A wood stove stands on a sheet-steel pedestal, and the pedestal needs a foot that spreads the weight on the hearth. Fully loaded, the stove puts 2,000 N on it.

Measure back from the pedestal's front face and sideways from its centre line. The pedestal is 495 mm wide and 364 mm deep, open at the back between two 35 mm returns, with 2 mm walls whose lower edges are 34 mm above the hearth. Tabs 28 mm long and 2 mm thick project from these edges: three in the front wall, 1 mm back, at 0 and ±155 mm; one in each side wall, at ±246.5 mm and 182 mm back. Two ash-pan runners inside have the same tabs, running front to back, at ±148 mm, 52 and 252 mm back.

Stay under the stove's body: 606 mm wide, from 47 mm in front to 429 mm behind. Ash and damp mopping are to be expected. 3,000 a year.

The foot has to be wider than the pedestal and hold its walls in place for welding. A single 3 mm S235 sheet does both, laser cut, folded along front and rear, and painted after welding.

It is 582 mm wide and 448 mm deep, which puts the hearth contact about 40 mm outside the pedestal all round. The two folded skirts are 34 mm high and stand on the hearth. The ends stay open, so there are no corners to weld.

The rear corners are the worst place. Each brings about 500 N down on a 35 mm return, 45 mm ahead of the rear skirt. If some 120 mm of sheet shares it, that is 500 x 45 / 180 = 125 MPa, against a yield of 235.

Nine slots, 29 x 3 mm, take the tabs. They locate the pedestal and runners without a jig, with 1 mm of play in all along and across each tab.

CAD program (CadQuery, mm):

```python
"""Plinth.

x = 0 is the centre line, y = 0 lies 47 mm in front of the pedestal's front face, z = 0 is the hearth.
"""

import cadquery as cq

DUCT_T = 3
BASE_T = 2
PLINTH_W, PLINTH_YS, PLINTH_H = 582, (7, 455), 34
PED_X, PED_YS = 247.5, (47, 411)
TENON_W, TENON_XS, RUNNER_TENON_YS = 28, (-155, 0, 155), (-100, 100)
PAN_X = 165
PAN_D = 300
PAN_PLAY = 2
RUNNER_X, RUNNER_Y, RUNNER_W = PAN_X + PAN_PLAY + BASE_T, PED_YS[0] + BASE_T + PAN_D / 2, 20
BEND_R = 4  # inner radius of the folds


def across(x, y):
    """Place on the plinth's top for a slot that runs along Y."""
    return cq.Location((x, y, PLINTH_H), (0, 0, 1), 90)


def tenons():
    """Where the pedestal's walls are tabbed into the plinth."""
    front = [cq.Location((x, PED_YS[0] + BASE_T / 2, PLINTH_H)) for x in TENON_XS]
    return front + [across(s * (PED_X - BASE_T / 2), sum(PED_YS) / 2) for s in (-1, 1)]


front, rear = PLINTH_YS
runners = [across(s * (RUNNER_X - RUNNER_W - BASE_T / 2), RUNNER_Y + y) for s in (-1, 1) for y in RUNNER_TENON_YS]

inside = (
    cq.Workplane("XY", origin=(0, front + DUCT_T, 0))
    .box(PLINTH_W, rear - front - 2 * DUCT_T, PLINTH_H - DUCT_T, centered=(True, False, False))
    .edges("|X and >Z")
    .fillet(BEND_R)
)
plinth = (
    cq.Workplane("XY", origin=(0, front, 0))
    .box(PLINTH_W, rear - front, PLINTH_H, centered=(True, False, False))
    .edges("|X and >Z")
    .fillet(BEND_R + DUCT_T)
    .cut(inside)
)

slot = cq.Workplane("XY", origin=(0, 0, -DUCT_T)).box(TENON_W + 1, DUCT_T, DUCT_T, centered=(True, True, False))
for place in tenons() + runners:
    plinth = plinth.cut(cq.Workplane(obj=slot.val().moved(place)))

result = plinth
```
